We need the member that hangs a winch under a drone's centre plate. Each aircraft has two, one in front of the winch and one behind, so 300 a year.

Measure from the middle of the member, at the plate's underside. The member lies against the plate, and M4 bolts come down through the plate 119 mm either side of the middle. The winch hangs on two horizontal M4 bolts in bushes of 7 mm outside diameter, 55 mm either side and 10 mm below the plate. Frame rails close off the ends, 274 mm apart. The winch's side plate stands 12 mm from the member's centre line.

Allow 250 N downward on each member, all on one winch bolt, as the winch's motor hangs to one side; that covers a hard touchdown and a sudden stop with 10 kg on the line. Keep it light. It is used outdoors.

The loaded winch bolt pulls down with 250 N, 64 mm from one plate bolt and 174 mm from the other, so the member bends with 250 x 64 x 174 / 238, or 11.7 N m. A 20 mm square tube with 1 mm walls, less the bush holes, has a section modulus of about 450 mm³ and sees 26 MPa. Stock 6063 tube is ample, and only needs sawing and drilling before it is anodised.

It is 273.6 mm long, which leaves 0.2 mm to the rail at each end. Its half width of 10 mm leaves 2 mm to the winch for the rear bushes' flanges.

A bolt drawn tight across 1 mm walls would crush them. The upper wall therefore has 7.2 mm holes, through which a sleeve drops to stand on the lower wall, and the lower wall has 4.5 mm holes for the bolt alone. The winch's bushes pass both side walls in 7.1 mm holes, so each bush is held at two places.

The model, in CadQuery:

```python
"""Cross tube. Drawn about its own centre, which lies 10 mm below the plate's underside. x runs along the tube, z is up."""

import cadquery as cq

SIDES = (1, -1)
M4_CLEAR = 4.5
BOX, BOX_WALL = 20, 1
LEG_X = 147
CROSS_BOLT_X = 119  # near the cross tube's ends
WINCH_BOLT_X, CRUSH_D = 55, 7

INNER_X = LEG_X - BOX / 2
END_X = INNER_X - 0.2
INNER_BOX = BOX - 2 * BOX_WALL

tube = (
    cq.Workplane("YZ")
    .workplane(offset=-END_X)
    .rect(BOX, BOX)
    .rect(INNER_BOX, INNER_BOX)
    .extrude(2 * END_X)
)

# A bolt's hole in one wall, and its crush sleeve's in the wall on that side.
deck_bolts = cq.Workplane("XY").pushPoints([(s * CROSS_BOLT_X, 0) for s in SIDES])
bolt_holes = deck_bolts.circle(M4_CLEAR / 2).extrude(-BOX)
sleeve_holes = deck_bolts.circle((CRUSH_D + 0.2) / 2).extrude(BOX)

winch_holes = (
    cq.Workplane("XZ")
    .pushPoints([(s * WINCH_BOLT_X, 0) for s in SIDES])
    .circle((CRUSH_D + 0.1) / 2)
    .extrude(BOX, both=True)
)

result = tube.cut(bolt_holes).cut(sleeve_holes).cut(winch_holes)
```
